- Sets the tension of a robot's crawler belt by moving the idler's axle, one at each end of the axle. Datum: the axle's middle position.
- The axle's M5 screw passes through a slot in the side plate, which lets it move 4 mm each way. The same screw clamps this part to the plate; its head is 9.5 mm across.
- A fixed round screw head, 7 mm across and 4 mm high, stands on the plate 15 mm behind the axle. This part pushes against it.
- Wanted: at least 3 mm of adjustment each way, turned by hand with a simple tool while the screw is loose.
- Push: up to 90 N. Indoor dust.
- 12 a year.

The fixed head gives something to push against, so a disc turned about the axle's screw is enough. I make it 24 mm across, with the 5.5 mm bore 4 mm off its centre. From screw to fixed head the distance then runs from 12 + 3.5 − 4 = 11.5 mm to 19.5 mm. From 15 mm, that moves the axle 3.5 mm in and, up to the slot's end, 4 mm out.

It is cut on the laser from 3 mm 5052 and tumbled. At 3 mm it bears fully on the 4 mm high head.

At 90 N the disc needs up to 90 x 4 = 360 N mm to turn, and friction comes on top: its rim rubs on the fixed head up to 16 mm from the axle's middle, its bore on the screw at 2.75 mm. The rim is greased, with a coefficient of 0.15, and adds 0.15 x 90 x 16 = 216 N mm; the bore stays dry, at about 0.5 for aluminium on steel, and adds 0.5 x 90 x 2.75 = 124 N mm. That makes 700 N mm. A 3 mm hole, 10 mm from the axle, takes a peg for that with 70 N, which a hand can still push, and it lies clear of the screw's head. With the rim dry too it would take 120 N, so the rim is greased before the disc is fitted. The bore is not: the axle screw would pick up the grease on its way through, and the thread locker on its thread wouldn't hold. Once the axle screw is tight, the disc is clamped.

The model, in CadQuery:

```python
"""Eccentric."""

import cadquery as cq

CLEAR = {3: 3.4, 4: 4.5, 5: 5.5}  # clearance holes, ISO 273 medium
PLATE = 3
ECCENTRIC_R, ECCENTRIC_THROW, ECCENTRIC_PEG = 12, 4, 3

disc = (
    cq.Workplane("XY")
    .pushPoints([(0, -ECCENTRIC_THROW)])
    .circle(ECCENTRIC_R)
    .pushPoints([(0, 0)])
    .circle(CLEAR[5] / 2)
    .pushPoints([(0, -ECCENTRIC_THROW - ECCENTRIC_R / 2)])
    .circle(ECCENTRIC_PEG / 2)  # for the peg that turns it
    .extrude(PLATE)
)

result = disc
```
